The lower end of an artificial shin holds the leg tube in this clamp, which is glued into a moulded plastic shell. Clinics open it to fit or change the tube.

- The tube is 34 mm outside and 30 mm inside. It enters 50 mm from below and must stop there.
- The shell's end is an oval, 42 mm wide, that reaches 21 mm ahead of the tube's centre and 29.7 mm behind it. The clamp must not show outside it. The shell is slit up its rear, so that it closes with the clamp. Its inner side has two 9 mm holes for screw heads, 21.8 mm behind the tube's centre and 12 and 28 mm above the clamp's lower end.
- A cable, and a key for a screw higher up, pass through from the tube's side.
- The wearer's 1,470 N pushes the tube up. Push-off bends it with about 150 N m, and a planted foot twists it with 50 N m.
- It is tightened with a hand key from the inner side of the leg.
- Rain runs through.
- 1,500 are made a year.

A split ring with its screws behind the tube suits the oval, which has its spare room there. The outline joins a 19.3 mm radius round the tube to a 17 mm one set 10.7 mm back. A 1.6 mm slit runs through the rear for the full height.

Two M5 screws cross the slit, 12 and 28 mm above the lower end. At 7 N m each pulls with about 7 kN. Counting only two lines of contact and a friction of 0.15, they hold 2 x 14 kN x 0.15 x 17 mm = 71 N m of twist. Their heads sink into 9 mm pockets on the inner side, and the far half is threaded.

The bore is 34.05 mm for 50 mm, then narrows to 30 mm. This lip stops the tube but leaves its whole inside open for cable and key. A flange 1.5 mm thick at the bottom covers the glued joint. Milled 7075-T6, hard anodised, takes the thread loads and the rain.

The part in CadQuery (millimetres):

```python
"""Tube clamp."""

import math
import cadquery as cq

FRAME_END = -265
TUBE_D, TUBE_BORE, TUBE_DEPTH = 34, 30, 50
CLAMP_FLANGE, CLAMP_LIP, CLAMP_R, CLAMP_LUG_R, CLAMP_LUG_X, CLAMP_TOP, CLAMP_SLIT = 1.5, 1.6, 19.3, 17, 10.7, FRAME_END + TUBE_DEPTH + 2, 1.6
CLAMP_SCREW_X = 21.8
CLAMP_SCREW_Z = (-253, -237)
CLAMP_HEAD_Y = 4.5
CLAMP_HEAD_D = 9


def lobed(radius, lobe_radius, distance):
    """Two circles and their tangents; the second lies at that distance."""
    lean = math.acos((radius - lobe_radius) / distance)
    c, s = math.cos(lean), math.sin(lean)
    a, b = (radius * c, radius * s), (distance + lobe_radius * c, lobe_radius * s)
    return (
        cq.Workplane("XY")
        .moveTo(*a)
        .threePointArc((-radius, 0), (a[0], -a[1]))
        .lineTo(b[0], -b[1])
        .threePointArc((distance + lobe_radius, 0), b)
        .close()
    )


clamp = lobed(CLAMP_R, CLAMP_LUG_R, CLAMP_LUG_X).extrude(CLAMP_TOP - FRAME_END)
clamp = clamp.union(lobed(CLAMP_R + CLAMP_LIP, CLAMP_LUG_R + CLAMP_LIP, CLAMP_LUG_X).extrude(CLAMP_FLANGE))

tube = (
    cq.Workplane("XZ")
    .polyline([
        (0, 0),
        ((TUBE_D + 1.05) / 2, 0),
        ((TUBE_D + 0.05) / 2, 0.5),
        ((TUBE_D + 0.05) / 2, TUBE_DEPTH),
        (0, TUBE_DEPTH),
    ])
    .close()
    .revolve(360, (0, 0), (0, 1))
)
clamp = clamp.cut(tube)
clamp = clamp.cut(cq.Workplane("XY").circle(TUBE_BORE / 2).extrude(2 * TUBE_DEPTH))

heads = (
    cq.Workplane("XZ")
    .workplane(offset=CLAMP_HEAD_Y)
    .pushPoints([(CLAMP_SCREW_X + 5, z - FRAME_END) for z in CLAMP_SCREW_Z])
    .slot2D(10 + CLAMP_HEAD_D, CLAMP_HEAD_D)
    .extrude(20)
)
clamp = clamp.cut(heads)
for diameter, length in ((5.5, 20), (5, -20)):
    screws = (
        cq.Workplane("XZ")
        .pushPoints([(CLAMP_SCREW_X, z - FRAME_END) for z in CLAMP_SCREW_Z])
        .circle(diameter / 2)
        .extrude(length)
    )
    clamp = clamp.cut(screws)

clamp = clamp.cut(cq.Workplane("XY").box(TUBE_D, CLAMP_SLIT, 2 * TUBE_DEPTH, centered=(False, True, False)))

result = clamp
```
